This part is the floor of a 7-inch quadcopter's body and the upper jaw that clamps four 6 mm arms; 1,000 are needed a year. From the frame's centre, with y forward, M3 arm screws come up at (±32.5, ±32.5) and (±20.3, ±7.5) mm, to be tightened from below alone, and 5 mm standoffs, each held by an M3 screw from below, stand at (±16, ±30.6), (±16.5, 66.5) and (±14.8, −90.6). Flight boards use M3 screws on a centred 30.5 mm square, with nothing projecting below, since the arms slide out there; a video transmitter at y = −60 uses M2 on 20 or 25.5 mm squares or M3 on 30.5 mm; two upright 2 mm camera plates, 23 mm apart inside, have tabs 7.8 and 5.8 mm long at y = 58.7 and 42.8; and each motor lifts with 20 N, 170 mm out.

One flat piece can clamp the arms and carry everything above them, so I rout it from 3 mm phenolic laminate. That suits fit trials; for flight the same outline needs carbon sheet.

The board screws set the thickness. Their countersinks are 1.85 mm deep, which leaves 1.15 mm; a 2 mm plate would keep only 0.15 mm. The eight arm-screw holes are 4.25 mm, for press nuts, so no spanner is needed above.

Four lobes spread to 80 mm over the arms, and the waist narrows to 48.6 mm. The tail is 34 mm wide between the outer transmitter holes but swells beside them. At a constant 34 mm those holes would have 0.15 mm of edge; the swellings leave at least 1.5 mm. The tab slots have 0.2 mm of play and drilled reliefs, so square tabs seat fully.

The part in FreeCAD (millimetres):

```python
"""Centre plate. The upper jaw of the arm clamp, and the floor from nose to tail."""

import math
import FreeCAD as App
import Part
from FreeCAD import Vector

CENTRE_T = 3
M3_CLEAR, M2_CLEAR = 3.2, 2.2
COUNTERSINK_D = 6.9
OUTER_SCREW = (32.5, 32.5)
WAIST_SCREW = (20.3, 7.5)
NOSE_POST, MID_POST, TAIL_POST = (16.5, 66.5), (16, 30.6), (14.8, -90.6)
STACK_PITCH = 30.5  # flight stack, M3 on a 30.5 square
VTX_Y = -60
VTX_PATTERNS = [(20, M2_CLEAR), (25.5, M2_CLEAR), (30.5, M3_CLEAR)]  # video transmitter squares
PRESS_HOLE = 4.25
WINDOW_R = 0.8
WAIST_X, WAIST_R = 24.3, 34.5
LOBE = [(30, 40, 1), (34.6, 40, 2), (40, 34.6, 2), (40, 29.8, 1)]
FRONT_BAY_Y, REAR_BAY_Y = 36, -37.8
NOSE = [(10.5, 65.3, 2), (13, 71.2, 2), (17.5, 71.2, 2.5), (19.8, 68.3, 3), (19.8, 56.6, 1.5), (17.5, 54.3, 1.5)]
TAIL_Y = -94.5
FLOOR_TAIL = [(19.2, -47.3, 1.5), (17, -49.5, 1.5), (17, -71.5, 1.5), (18.4, -73, 1.5), (18.4, -92.8, 2), (17, TAIL_Y, 1),
              (9.5, TAIL_Y, 1.5), (5.8, -91.3, 1.5)]
FLOOR_SLOTS = [[(2, 41.3), (6.3, 38), (6.3, 60.5), (2, 57.3)],
               [(2.5, 24), (6.3, 26), (6.3, 31.3), (2.5, 33.5)]]  # the right-hand windows
VTX_END_WINDOW = [(0, 5.5, WINDOW_R), (6.6, 12, WINDOW_R), (5.6, 13, WINDOW_R)]  # about the transmitter's centre
VTX_SIDE_WINDOW = [(5.8, 0), (12.5, -6.5), (12.5, 6.5)]  # the right-hand window, y from the transmitter's centre
CENTRE_WINDOW = [(4.5, -9, 2), (7.5, -6, 2), (7.5, 6, 2), (4.5, 9, 2)]  # right half: x, y, corner radius
CAMERA_BAY, CAMERA_PLATE_T = 23, 2
TABS = [(58.7, 7.8), (42.8, 5.8)]  # middle y, length
TAB_PLAY = 0.2
RELIEF_D = 1


def both_sides(*places):
    return [(side * x, y) for x, y in places for side in (1, -1)]


def four_ways(place):
    """Front right, front left, rear left, rear right."""
    x, y = place
    return [(x, y), (-x, y), (-x, -y), (x, -y)]


def square(pitch, y=0):
    return [(u, v + y) for u, v in four_ways((pitch / 2, pitch / 2))]


def mirrored(half):
    """A right half and its mirror image."""
    return half + [(-x, y, *r) for x, y, *r in reversed(half) if x]


def flipped(half):
    """The corners on the other side of the x axis, in the order that carries on."""
    return [(x, -y, *r) for x, y, *r in reversed(half) if y]


def outline(corners):
    """A polygon with rounded corners; those without a radius take WINDOW_R."""
    arcs = []
    for i, (x, y, *r) in enumerate(corners):
        radius = r[0] if r else WINDOW_R
        corner = Vector(x, y, 0)
        before, after = corners[i - 1], corners[(i + 1) % len(corners)]
        back = (Vector(before[0], before[1], 0) - corner).normalize()
        ahead = (Vector(after[0], after[1], 0) - corner).normalize()
        half_angle = back.getAngle(ahead) / 2
        reach = radius / math.tan(half_angle)
        middle = corner + (back + ahead).normalize() * (radius / math.sin(half_angle) - radius)
        arcs.append((corner + back * reach, middle, corner + ahead * reach))
    edges = []
    for arc, following in zip(arcs, arcs[1:] + arcs[:1]):
        edges.append(Part.Arc(*arc).toShape())
        edges.append(Part.LineSegment(arc[2], following[0]).toShape())
    return Part.Face(Part.Wire(edges))


def pair(corners):
    return [corners, [(-x, y, *r) for x, y, *r in corners]]


POSTS_MID = four_ways(MID_POST)
POSTS_END = both_sides(NOSE_POST, TAIL_POST)
POSTS = POSTS_MID + POSTS_END
PRESS_NUTS = four_ways(OUTER_SCREW) + four_ways(WAIST_SCREW)
STACK = square(STACK_PITCH)
CAGE_X = (CAMERA_BAY + CAMERA_PLATE_T) / 2
TAB_SLOTS = [(side * CAGE_X, y, CAMERA_PLATE_T + TAB_PLAY, length + TAB_PLAY) for y, length in TABS for side in (1, -1)]
WAIST = (WAIST_X - WAIST_R * (math.sqrt(2) - 1), 0, WAIST_R)
LOBES = LOBE + [WAIST] + flipped(LOBE)
LOBE_RUN = LOBE[0][1] - LOBE[0][0]  # the lobe's flank runs at 45 degrees: y - x


def tab_slot(x, y, w, h):
    """Slot for a camera plate's tab, with relieved corners."""
    a, b, r = w / 2, h / 2, RELIEF_D / 2
    edges = []
    for way in (1, -1):
        p = [Vector(x + way * u, y + way * v, 0) for u, v in (
            (a, b), (-a, b), (-a - r, b - r), (-a, b - 2 * r),
            (-a, -b + 2 * r), (-a - r, -b + r), (-a, -b))]
        edges += [Part.LineSegment(p[0], p[1]).toShape(),
                  Part.Arc(p[1], p[2], p[3]).toShape(),
                  Part.LineSegment(p[3], p[4]).toShape(),
                  Part.Arc(p[4], p[5], p[6]).toShape()]
    return Part.Face(Part.Wire(edges))


def holes(places, d):
    """Drills that go right through the plate."""
    return [Part.makeCylinder(d / 2, CENTRE_T + 2, Vector(x, y, -1)) for x, y in places]


front_bay = [(NOSE[-1][0], FRONT_BAY_Y, 4.5), (FRONT_BAY_Y - LOBE_RUN, FRONT_BAY_Y, 8)]
rear_bay = [(-REAR_BAY_Y - LOBE_RUN, REAR_BAY_Y, 6), (FLOOR_TAIL[0][0], REAR_BAY_Y, 5.5)]
windows = [mirrored(CENTRE_WINDOW), *(w for slot in FLOOR_SLOTS for w in pair(slot))]
windows += [mirrored([(x, VTX_Y + way * y, r) for x, y, r in VTX_END_WINDOW]) for way in (1, -1)]
windows += pair([(x, VTX_Y + y) for x, y in VTX_SIDE_WINDOW])

up = Vector(0, 0, CENTRE_T)
plate = outline(mirrored(NOSE + front_bay + LOBES + rear_bay + FLOOR_TAIL)).extrude(up)
plate = plate.cut([outline(window).extrude(up) for window in windows])
plate = plate.cut([tab_slot(*slot).extrude(up) for slot in TAB_SLOTS])

drills = holes(PRESS_NUTS, PRESS_HOLE) + holes(POSTS, M3_CLEAR) + holes(STACK, M3_CLEAR)
for pitch, d in VTX_PATTERNS:
    drills += holes(square(pitch, VTX_Y), d)
plate = plate.cut(drills)

# 90 degree countersinks, open at the underside
plate = plate.cut([Part.makeCone(COUNTERSINK_D / 2, COUNTERSINK_D / 2 - CENTRE_T, CENTRE_T, Vector(x, y, 0))
                   for x, y in STACK])

result = plate
Part.show(result)
```
